Between two belt stages in a robot's forearm, this part carries two toothed pulleys side by side and overhung from one bearing seat. From the inner face of the first bearing as zero, two 608 bearings (8 mm bore) lie from 0 to 7 and from 8 to 15 mm, a 54-tooth pulley from 15 to 32.7 and an 18-tooth one from 33 to 50.7, both with 8 mm bores, 2 mm keyways and an M3 set screw 3.2 mm from the near end of the hub. The casting's wall stands at −2 and a cover at 52.5. The outer belt pulls with up to 220 N at 44 mm, the inner one more weakly in the opposite direction; the torque between the pulleys reaches 1.2 N m at about 1,000 rpm, and 400 a year are required.

The bearings and pulleys set the diameter at 8 mm, so the question is whether that is enough. The greatest moment is in the middle of the outer bearing, 11.5 mm along. Ignoring the relief from the inner belt, it is 220 N × 32.5 mm = 7.2 N m, or about 140 MPa. But the stress reverses at every turn, so the worst section is the notch where the set-screw flat begins, 15.2 mm along. There 220 N × 28.8 mm = 6.3 N m gives about 125 MPa, and a notch factor of about 2 makes that 250 MPa. Normalised and ground, C45 endures about 280 MPa in reversed bending, so 8 mm is enough, but with only a tenth to spare. That counts on a radius of 0.2 mm in the corner where the flat begins. The model has this corner sharp, which could use the tenth up, so the radius must be added before the shaft is made.

The shaft is turned between centres and ground to 8.005 mm, so both inner rings sit tight and cannot creep. A collar of 10.5 mm, only 1.2 mm thick, stops the first bearing. It touches the inner ring alone and leaves 0.8 mm to the wall. The other end stops at 51 mm, short of the cover.

Each pulley has a 2 × 10 mm key seat, which carries 1.2 / 0.004 = 300 N. A 0.5 mm flat on the opposite side takes the set screw, which holds the pulley along the shaft.

The model, in build123d:

```python
"""Idler shaft. The inner face of the first bearing, the brief's zero, lies at z = 45; the pulleys follow toward +z."""

import math
from typing import NamedTuple
from build123d import *

ALONG_X = Rot(0, 90, 0)
LEAD_IN = 0.6  # chamfer at the mouth of every seat
REAMED = 0.1  # left a side for the reamer
CORNER = 10.5  # radius in milled pockets and cut windows
K5 = 0.005
GROOVE = 3
PITCH = {3: 0.5, 4: 0.7, 5: 0.8, 6: 1, 8: 1.25, 10: 1.5, 12: 1.75, 16: 2}  # ISO metric coarse
TAP_DRILL = {3: 2.5, 4: 3.3, 5: 4.2, 6: 5, 8: 6.8, 10: 8.5, 12: 10.2}
CENTRE = ((0, 0),)


def at_x(x, way=1):
    """The plane across x, with coordinates (y, z) if it looks along +x."""
    return Plane((x, 0, 0), x_dir=(0, way, 0), z_dir=(way, 0, 0))


def at_z(z, way=1):
    """The plane across z, with coordinates (x, y) if it looks up and (x, -y) if down."""
    return Plane((0, 0, z), x_dir=(1, 0, 0), z_dir=(0, 0, way))


def outline(corners):
    """A flat face inside corners (u, v) or (u, v, radius)."""
    points, legs = [Vector(*c[:2]) for c in corners], []
    for k, corner in enumerate(corners):
        here = points[k]
        back, on = (points[k - 1] - here).normalized(), (points[(k + 1) % len(points)] - here).normalized()
        if len(corner) > 2 and corner[2]:
            half = math.radians(back.get_angle(on)) / 2
            run, crest = corner[2] / math.tan(half), corner[2] / math.sin(half) - corner[2]
            legs.append([here + back * run, here + (back + on).normalized() * crest, here + on * run])
        else:
            legs.append([here])
    edges = []
    for leg, following in zip(legs, legs[1:] + legs[:1]):
        if len(leg) == 3:
            edges.append(Edge.make_three_point_arc(*leg))
        if (following[0] - leg[-1]).length > 1e-6:
            edges.append(Edge.make_line(leg[-1], following[0]))
    return Face(Wire(edges))


def oblong(u0, u1, v0, v1, r=0):
    return [(u0, v0, r), (u1, v0, r), (u1, v1, r), (u0, v1, r)]


def turned(profile, frame=Location()):
    """The solid of a half section (r, z[, radius]) about the z of a frame."""
    return Solid.revolve(Plane.XZ * outline(profile), 360, Axis.Z).moved(frame)


def broken(profile, by=0.4):
    """A half section with a chamfer on every square outside edge; other corners that have a radius keep it."""
    points, out = [Vector(*p[:2]) for p in profile], []
    hand = sum(a.cross(b).Z for a, b in zip(points, points[1:] + points[:1]))
    for k, here in enumerate(points):
        come, go = (here - points[k - 1]).normalized(), (points[(k + 1) % len(points)] - here).normalized()
        square = here.X > 0 and come.cross(go).Z * math.copysign(1, hand) > 0.99
        out += [(p.X, p.Y) for p in (here - come * by, here + go * by)] if square else [profile[k]]
    return out


def rod(d, z0, z1, frame=Location()):
    return Solid.make_cylinder(d / 2, abs(z1 - z0), at_z(min(z0, z1))).moved(frame)


def prism(corners, plane, length):
    return Solid.extrude(plane * outline(corners), plane.z_dir * length)


class Cut(NamedTuple):
    """A machined feature: it starts on face, whose normal looks at the tool, and goes depth into the metal."""

    kind: str  # face: open all round; seat: a bore that fits; pocket: one that clears, a window or a slot; groove: for an O-ring; drill; ream; tap
    face: Plane
    points: tuple
    d: float  # or (length, width)
    depth: float

    def on(self, frame):
        return self._replace(face=Plane(frame * self.face.location))

    @property
    def drilled(self):
        """Depth of the hole that is tapped or reamed."""
        return self.depth + (3 * PITCH[self.d] if self.kind == "tap" else 0.5)

    def solids(self):
        d, depth = self.d, self.depth
        if isinstance(d, tuple):
            tool = prism(oblong(-d[0] / 2, d[0] / 2, -d[1] / 2, d[1] / 2, min(CORNER, min(d) / 2)), at_z(-depth), depth)
        elif self.kind == "seat":
            tool = turned([(0, 0), (d / 2 + LEAD_IN, 0), (d / 2, -LEAD_IN), (d / 2, -depth), (0, -depth)])
        elif self.kind == "groove":
            tool = turned(oblong((d - GROOVE) / 2, (d + GROOVE) / 2, -depth, 0))
        elif self.kind == "tap":
            core = TAP_DRILL[d] / 2
            tool = turned([(0, 0), (d / 2, 0), (d / 2, -depth), (core, -depth), (core, -self.drilled), (0, -self.drilled)])
        elif self.kind == "ream":
            tool = turned([(0, 0), (d / 2, 0), (d / 2, -depth), (d / 2 - REAMED, -depth), (d / 2 - REAMED, -self.drilled), (0, -self.drilled - 0.3 * (d - 2 * REAMED))])
        else:
            tool = rod(d, -depth, 0)
        return [tool.moved(self.face.location * Pos(*p)) for p in self.points]


def pocket(face, d, depth, points=CENTRE):
    return Cut("pocket", face, points, d, depth)


def machine(cuts):
    """Takes the features off the part that is being built."""
    for cut in cuts:
        add(cut.solids(), mode=Mode.SUBTRACT)


SHAFT = 8
FLAT = 0.5


class Key(NamedTuple):
    """DIN 6885 A: width, length, the depths of the keyways in shaft and hub, and the chamfer."""

    width: int
    length: int
    sunk: float
    proud: float
    edge: float

    def place(self, d, z):
        return Pos(d / 2 - self.sunk, 0, z) * ALONG_X

    def seat(self, d, z, side=1):
        """In a shaft of d, toward +x or -x, with its middle at z."""
        return pocket(at_x(side * d / 2, side), (self.width, self.length), self.sunk, ((0, z),))

    def way(self, d, z0, z1, side=1):
        return prism(oblong(0, side * (d / 2 + self.proud), -self.width / 2, self.width / 2), at_z(z0), z1 - z0)


SMALL_KEY = Key(2, 10, 1.2, 1, 0.2)
PULLEY_KEY_Z = 9
J6_PLATE = 52
J6_FIRST = 60
J6_SECOND = 78
SHAFT_END = J6_SECOND + 18  # the free end, just past the outer pulley
IDLER_BOSS = 7


def flat(d, z0, z1, side=1):
    """The flat for a set screw on a shaft of d, toward +x or -x."""
    return pocket(at_x(side * (d / 2 + 1), side), (28, z1 - z0), 1 + FLAT, ((0, (z0 + z1) / 2),))


JOURNAL = (SHAFT + K5) / 2
RACE = 2.5
IDLER_FOOT = J6_PLATE - IDLER_BOSS
IDLER_SHAFT = broken([(0, IDLER_FOOT - 1.2), ((SHAFT + RACE) / 2, IDLER_FOOT - 1.2), ((SHAFT + RACE) / 2, IDLER_FOOT), (JOURNAL, IDLER_FOOT), (JOURNAL, SHAFT_END), (0, SHAFT_END)], 0.3)
IDLER_SHAFT_CUTS = {"flats": [flat(SHAFT, z + 0.2, z + 6.2) for z in (J6_FIRST, J6_SECOND)], "keys": [SMALL_KEY.seat(2 * JOURNAL, z + PULLEY_KEY_Z, -1) for z in (J6_FIRST, J6_SECOND)]}

with BuildPart() as shaft:
    add(turned(IDLER_SHAFT))
    machine(sum(IDLER_SHAFT_CUTS.values(), []))

result = shaft.part
```
